In an air gripper, this part carries the piston's push to two finger tails and spreads them. The datum is the face on which the piston rod pushes; the places below are for the piston retracted, forward positive.

- Behind the datum, a collar on the piston rod pulls the part back: flange 7.4 mm round and 2 mm long, then a 5.6 mm neck 3 mm long. It needs 0.3 mm of float to each side and hooks in sideways.
- Guide: 10 H6 bore from 11 to 38 mm, then a slot 8 mm wide.
- Stroke: 10 mm.
- Tails: two hard heels of 5 mm radius, centres at 45.8 mm and 6.24 mm off axis. After 7.94 mm of stroke they must stand at 46.0 and 7.60 mm.
- Before fitting, the heels can lie together and must be parted.
- Loads at 10 bar: 79 N push, 66 N pull, 180 N per heel.
- 30 strokes a minute, two shifts, greased. 200 a year.

The heels must rise 1.36 mm while the part advances 7.72 mm relative to them, a slope of 0.176. That is a flat wedge of 10° half angle. Its nose narrows to 0.8 mm to part the heels.

It is turned from 16MnCr5, milled, case-hardened, then ground on journal and flanks, because both slide under load all day. The journal is 9.98 mm, ground to +0.007, which gives 0.013 to 0.029 mm of play in the guide. Two flats 7.7 mm apart key it in the 8 mm slot and let air past.

At the rear is a T-slot 8.0 mm wide and 2.2 mm long with a 6.2 mm mouth. This gives the collar its float and 0.2 mm of end play. The slot leaves side walls only 1 mm thick at their middle. The 66 N pull over their 8 mm² is only 8 MPa, but bending counts for far more: each wall's 33 N acts 1.1 mm inside the wall's centre, and 36 N·mm on a section modulus of 0.45 mm³ is 80 MPa. Even soft, this steel yields only at about 300 MPa, and I leave this end unhardened so that the thin walls stay tough.

CAD program (CadQuery, mm):

```python
"""Push rod. A ground plunger with a T-slot at its rear and a flat wedge at its front; it goes in either way up."""

from math import radians, tan
import cadquery as cq

EDGE = 0.3  # broken edges and lead-ins
GUIDE_D = 10
FLANGE_D = 7.4
FLANGE_L = 2
SLEEVE_D = 5.6
GUIDE_PLAY, PUSH_AF = 0.02, 7.7  # the flats key it in the 8 mm slot, hold grease and let air past
JOURNAL_D = GUIDE_D - GUIDE_PLAY
FLOAT, END_PLAY, LIP_L = 0.3, 0.2, 2.3  # the collar floats this far to each side, so the guide bore alone guides the push rod
T_SLOT_W, T_SLOT_L, T_MOUTH_W = FLANGE_D + 2 * FLOAT, FLANGE_L + END_PLAY, SLEEVE_D + 2 * FLOAT
T_HEAD_L = T_SLOT_L + LIP_L
WEDGE_ANGLE, WEDGE_END, WEDGE_END_T = 10, 46.7, 2  # half angle, and where and how thick the ground flanks end
LEAD_L, LEAD_T = 1, 0.8  # the chisel nose parts the tails even when they lie against each other
WEDGE_SLOPE = tan(radians(WEDGE_ANGLE))


def wedge_side(stock=0):
    """One side of the wedge, from beyond the journal to the nose's land; stock is left on the flank for grinding."""
    start, end = JOURNAL_D / 2 + EDGE, WEDGE_END_T / 2
    overrun = stock * LEAD_L / (end - LEAD_T / 2 - WEDGE_SLOPE * LEAD_L)
    return [(WEDGE_END - (start - end) / WEDGE_SLOPE, start + stock), (WEDGE_END - overrun, end + stock + overrun * WEDGE_SLOPE),
            (WEDGE_END + LEAD_L, LEAD_T / 2)]


journal, tip = JOURNAL_D / 2, WEDGE_END + LEAD_L
rod = (
    cq.Workplane("XY")
    .polyline([(-T_HEAD_L, 0), (-T_HEAD_L, journal - EDGE), (EDGE - T_HEAD_L, journal), (tip, journal), (tip, 0)])
    .close()
    .revolve(360, (0, 0, 0), (1, 0, 0))
)

# flats
rod = rod.intersect(cq.Workplane("XY").box(3 * tip, GUIDE_D, PUSH_AF))

# flanks and nose
flank = cq.Workplane("XY").polyline([*wedge_side(), (tip, GUIDE_D)]).close().extrude(GUIDE_D, both=True)
rod = rod.cut(flank).cut(flank.mirror("XZ"))

# T-slot for the rod collar
for length, width in ((T_SLOT_L, T_SLOT_W), (T_HEAD_L, T_MOUTH_W)):
    rod = rod.cut(cq.Workplane("XY", origin=(-length / 2, 0, 0)).box(length, width, GUIDE_D))

result = rod
```
